Inside a servo motor, this piece carries the rear bearing and the angle sensor, and stays in place when the rear cover is off. Datum: the housing's rear face and axis, seen from the shaft end.
- Housing: bore 36.0; M1.6 threads at (10, 16.7), (-16.7, 10), (-10, -16.7); dowel 1.5 at (16.7, -10).
- Bearing 19 x 6, rear face 9.5 behind; held both ways; 21 N across, 50 N rearward. Retaining ring DIN 472 19 x 1.
- Sensor: seats 11.5 behind, pilot 15.96; two M2 screws at x = ±13.5.
- Cover: bore 35.0, to be centred and clocked; four pockets 3.5 wide, to 4.4 behind, run outward from its bore round the screw and dowel places.
- Ahead: a circuit board with six rim gaps 5.4 wide, from radius 15 outward, every 60 degrees from x; insulation 2.75 ahead. Live pins end 1.25 ahead at radius 15.3, 22 degrees either side of each gap; keep 2 mm away.
- A connector 11.2 wide passes rearward at the top, underside 11.35 above the axis.
- 20,000 a year.

Bearing and sensor must share one axis, so this is an A380 die casting whose pilot, bearing seat and sensor bore are turned in one chucking. The seat is 19.025 mm, which leaves room for retaining compound. The ring rests on a shoulder down to the 16 mm sensor bore, and the retaining ring closes the front.

A full pilot rim would run into the board and its pins. Six tabs, 4 mm wide and reaching 2.3 ahead of the datum, reach into the board's gaps instead and centre the piece in the housing. The front face lies 1 mm behind the datum, 2.25 from the pins.

Four ears, 2.5 mm thick, take the three screws and the dowel. They are 3.2 wide and clock the cover by its pockets, with 0.15 to spare on each side. A drafted 34.85 mm spigot, 4 long, centres the cover. The hub has a boss for each sensor screw, with M2 threads 6 deep. A notch 12.6 mm wide at its mouth lets the connector through.

CAD program (build123d, mm):

```python
"""Rear shield. Its ears are screwed and dowelled to the housing; it carries the located bearing and the encoder, and centres the cover."""

from math import atan2, degrees, hypot, radians, tan
from build123d import *

FLANGE_T = 4.5
HOUSING_L = 69
SEAM_AT = -FLANGE_T - HOUSING_L
LEAD_IN = 0.3
DRAFT, CORE_DRAFT = 1, 3
SLIP = 0.02
PITCH = {1.6: 0.35, 2: 0.4, 2.5: 0.45, 3: 0.5}  # ISO coarse threads
TAP_RUN_OUT = 1.2  # drilled beyond the thread
EAR_X, EAR_Y, EAR_W, EAR_T = 10, 16.7, 3.2, 2.5
EAR_R, EAR_ANGLE = hypot(EAR_X, EAR_Y), degrees(atan2(EAR_Y, EAR_X))
*SHIELD_SCREW_PLACES, DOWEL_PLACE = (EAR_X, EAR_Y), (-EAR_Y, EAR_X), (-EAR_X, -EAR_Y), (EAR_Y, -EAR_X)
END_SCREW_HOLE = 1.8
DOWEL_HOLE = 1.55
REAR_BEARING, REAR_BEARING_AT = (6, 19, 6), -83
REAR_SEAT_OVER = 0.025
BORE_RING_GROOVE = (20, 1.1)
STATOR_D = 36
TEETH = 6
SHIELD_SPIGOT_D, SHIELD_SPIGOT_L, SHIELD_FACE = 34.85, 5, -1
SHIELD_TAB_BORE, SHIELD_TAB_W, SHIELD_TAB_L = 31.2, 4, 2.3
SHIELD_HUB_D, SHIELD_L, SHIELD_BORE = 23.4, 11.5, 16
SHIELD_SEAT_FLOOR = REAR_BEARING_AT - SEAM_AT
SHIELD_NOTCH_W, SHIELD_NOTCH_FLOOR = 12.6, 10.95
ENCODER_SCREW, ENCODER_SCREW_R, ENCODER_TAP_DEPTH, ENCODER_BOSS_D = 2, 13.5, 6, 5.4
UP = (Align.CENTER, Align.CENTER, Align.MIN)
FLIP = Rot(X=180)


def lean(height, angle):
    return height * tan(radians(angle))


def turned(outline):
    """A solid of revolution about Z through (diameter, z) points."""
    with BuildPart() as solid:
        with BuildSketch(Plane.XZ):
            Polygon(*[(d / 2, z) for d, z in outline], align=None)
        revolve(axis=Axis.Z)
    return solid.part


def drill_point(d):
    return d / 2 / tan(radians(59))


def tapped(d, depth):
    """A blind tapped hole, from z = 0 downward."""
    core, floor = d - PITCH[d], depth + TAP_RUN_OUT
    return turned([(0, 0), (d, 0), (d, -depth), (core, -depth), (core, -floor), (0, -floor - drill_point(core))])


def shield_hub_outline():
    """The bearing hub with an ear for each encoder screw."""
    with BuildSketch() as outline:
        Circle(SHIELD_HUB_D / 2)
        SlotCenterToCenter(2 * ENCODER_SCREW_R, ENCODER_BOSS_D)
        fillet([v for v in outline.vertices() if abs(v.X) < SHIELD_HUB_D / 2], 1)
    return outline.sketch


def shield_seat():
    """From the front: the bearing's seat and shoulder, then the bore that centres the encoder."""
    seat = REAR_BEARING[1] + REAR_SEAT_OVER
    return [(seat + 2 * LEAD_IN, SHIELD_FACE), (seat, SHIELD_FACE - LEAD_IN), (seat, SHIELD_SEAT_FLOOR),
            (SHIELD_BORE, SHIELD_SEAT_FLOOR), (SHIELD_BORE, -SHIELD_L)]


def ear_outlines(width):
    with BuildSketch() as ears:
        with PolarLocations(EAR_R - EAR_W / 2, 4, start_angle=EAR_ANGLE):
            SlotCenterToCenter(EAR_W, width)
    return ears.sketch


def shield_pilot(stock=0):
    """From the tabs' ends to the face of the ears."""
    pilot, end = STATOR_D - SLIP + 2 * stock, SHIELD_TAB_L + stock
    return [(pilot - 2 * LEAD_IN, end), (pilot, end - LEAD_IN), (pilot, 0)]


def shield_tabs(stock=0):
    """A tab in each of the board's gaps, clear of the live pins: together they are the pilot, and a stop 0.45 behind the insulation."""
    pilot = shield_pilot(stock)
    end = pilot[0][1]
    with BuildPart() as tabs:
        add(turned([(SHIELD_TAB_BORE, SHIELD_FACE), (SHIELD_TAB_BORE + 2 * lean(end - SHIELD_FACE, CORE_DRAFT), end), *pilot,
                    (SHIELD_SPIGOT_D, 0), (SHIELD_SPIGOT_D, SHIELD_FACE)]))
        with BuildSketch(Plane.XY.offset(SHIELD_FACE)), PolarLocations(SHIELD_SPIGOT_D / 2, TEETH):
            Rectangle(2 * SHIELD_TAB_W, SHIELD_TAB_W)
        extrude(amount=2 * SHIELD_TAB_L, taper=CORE_DRAFT, mode=Mode.INTERSECT)
    return tabs.part


def shield_notch():
    """The phase header passes through here, and rests on the floor when its plug is pushed in."""
    with BuildPart() as notch:
        with BuildSketch(Plane.XY.offset(SHIELD_TAB_L + 1)), Locations((0, SHIELD_NOTCH_FLOOR)):
            RectangleRounded(SHIELD_NOTCH_W, SHIELD_NOTCH_W, 0.8, align=(Align.CENTER, Align.MIN))
        extrude(amount=-SHIELD_TAB_L - SHIELD_L - 2, taper=DRAFT)
    return notch.part


spigot_end = SHIELD_SPIGOT_D - 2 * lean(SHIELD_SPIGOT_L + SHIELD_FACE, DRAFT)
with BuildPart() as shield:
    extrude(ear_outlines(EAR_W), -EAR_T)
    add(turned([(0, 0), (SHIELD_SPIGOT_D, 0), (SHIELD_SPIGOT_D + 2 * SHIELD_FACE, SHIELD_FACE), (0, SHIELD_FACE)]), mode=Mode.SUBTRACT)
    add(turned([(0, SHIELD_FACE), (SHIELD_SPIGOT_D, SHIELD_FACE), (spigot_end, 0.6 - SHIELD_SPIGOT_L),
                (spigot_end - 2 * LEAD_IN, -SHIELD_SPIGOT_L), (0, -SHIELD_SPIGOT_L)]))
    add(shield_tabs())
    extrude(Plane.XY.offset(-SHIELD_SPIGOT_L).rotated((180, 0, 0)) * shield_hub_outline(), SHIELD_L - SHIELD_SPIGOT_L, taper=2)
    add(turned([(0, SHIELD_FACE), *shield_seat(), (0, -SHIELD_L)]), mode=Mode.SUBTRACT)
    with Locations((0, 0, SHIELD_SEAT_FLOOR + REAR_BEARING[2])):
        Cylinder(BORE_RING_GROOVE[0] / 2, BORE_RING_GROOVE[1], align=UP, mode=Mode.SUBTRACT)
    add(shield_notch(), mode=Mode.SUBTRACT)
    with Locations(SHIELD_SCREW_PLACES):
        Hole(END_SCREW_HOLE / 2)
    with Locations(DOWEL_PLACE):
        Hole(DOWEL_HOLE / 2)
    with Locations(Pos(Z=-SHIELD_L) * FLIP), PolarLocations(ENCODER_SCREW_R, 2):
        add(tapped(ENCODER_SCREW, ENCODER_TAP_DEPTH), mode=Mode.SUBTRACT)

result = shield.part
```
